One housing carries a drive wheel's axle and its gearmotor on a wheel carrier plate.

Datum: the wheel's axis and the middle of its tyre; Z inward, Y up.
- Two 6004 bearings, 42 outside, with snap rings 46.3 across; the rings stop on outer faces at z = 33 and 70. Their outer rings are a sliding fit.
- The gearmotor's flange sits at z = 83 with a pilot of 47.96 × 3 and four M5 screws at 45° on a 70 mm circle, reaching 10 mm in.
- The carrier plate lies at y = −30. Four M6 screws come up through it at x = ±32, z = 42 and 64, reaching 10 mm in.
- A 20 mm rubber buffer stands on top at y = 30.
- Load: 155 N on the tyre at rest, three times that for knocks; 12 N m of motor torque.
- Near the floor, indoors. Yearly need: 200.

The tyre hangs outside both bearings. With their middles at 35.8 and 67.2 mm, 155 N on the tyre becomes 155 × 67.2 / 31.4 = 332 N on the outer one, about 1 kN in a knock. The seats must therefore be in line, and the motor's pilot with them. I mill the housing from a solid 6061-T6 block, bore both diameters in one set-up, and black-anodise it.

The bearing bore is 42.02 mm and runs straight from z = 33 to 70; the snap rings stop on its two ends, so no inner shoulder is needed. From 70 to 83 it opens to 48 mm, which clears the inner snap ring and centres the motor.

The block is 92 wide, 60 high and 50 deep. Its height puts the underside on the carrier and the top under the buffer, with 9 mm of metal above and below the bearing bore. The width leaves room for the M6 threads beside the bore. All threads are blind and 12 mm deep.

The part in CadQuery (millimetres):

```python
"""Axle housing."""

from math import cos, radians
import cadquery as cq

TRACK = 476
FREE_SEAT_FIT = 0.02
HOUSING_BOLTS = ((-32, 32), (174, 196))
AXLE_HOUSING = (33, 83)
AXLE_SEAT = (33, 70)
AXLE_BLOCK = (46, 30)
GEARMOTOR_CIRCLE = 70
PITCH = {2: 0.4, 2.5: 0.45, 3: 0.5, 4: 0.7, 5: 0.8, 6: 1, 8: 1.25, 16: 1}


def grid(xs, ys):
    return [(x, y) for x in xs for y in ys]


def pair(half, middle=0):
    return middle - half, middle + half


def blind_taps(body, plane, points, d, depth):
    body = body.copyWorkplane(plane).pushPoints(points).hole(d, depth)
    return body.copyWorkplane(plane).pushPoints(points).hole(d - PITCH[d], depth + 2 * PITCH[d])


def seat(d, z0, z1, edge=0.4):
    """Bores along Z from their floor at z0, with a lead-in at z1."""
    return (
        cq.Workplane("XZ")
        .polyline([(0, z0), (d / 2, z0), (d / 2, z1 - edge), (d / 2 + edge, z1), (0, z1)])
        .close()
        .revolve(360, (0, 0, 0), (0, 1, 0))
    )


(front, back), (wide, high) = AXLE_HOUSING, AXLE_BLOCK
p = (
    cq.Workplane("XY", origin=(0, 0, front))
    .rect(2 * wide, 2 * high)
    .extrude(back - front)
    .edges("|Z")
    .fillet(3)
    .cut(seat(48, AXLE_SEAT[1], back))
    .cut(seat(42 + FREE_SEAT_FIT, *AXLE_SEAT))
)

gearmotor = pair(GEARMOTOR_CIRCLE / 2 * cos(radians(45)))
p = blind_taps(p, cq.Workplane("XY", origin=(0, 0, back)), grid(gearmotor, gearmotor), 5, 12)
p = blind_taps(
    p,
    cq.Workplane("XZ", origin=(0, -high, 0)),
    grid(HOUSING_BOLTS[0], [TRACK / 2 - y for y in HOUSING_BOLTS[1]]),
    6,
    12,
)

result = p
```
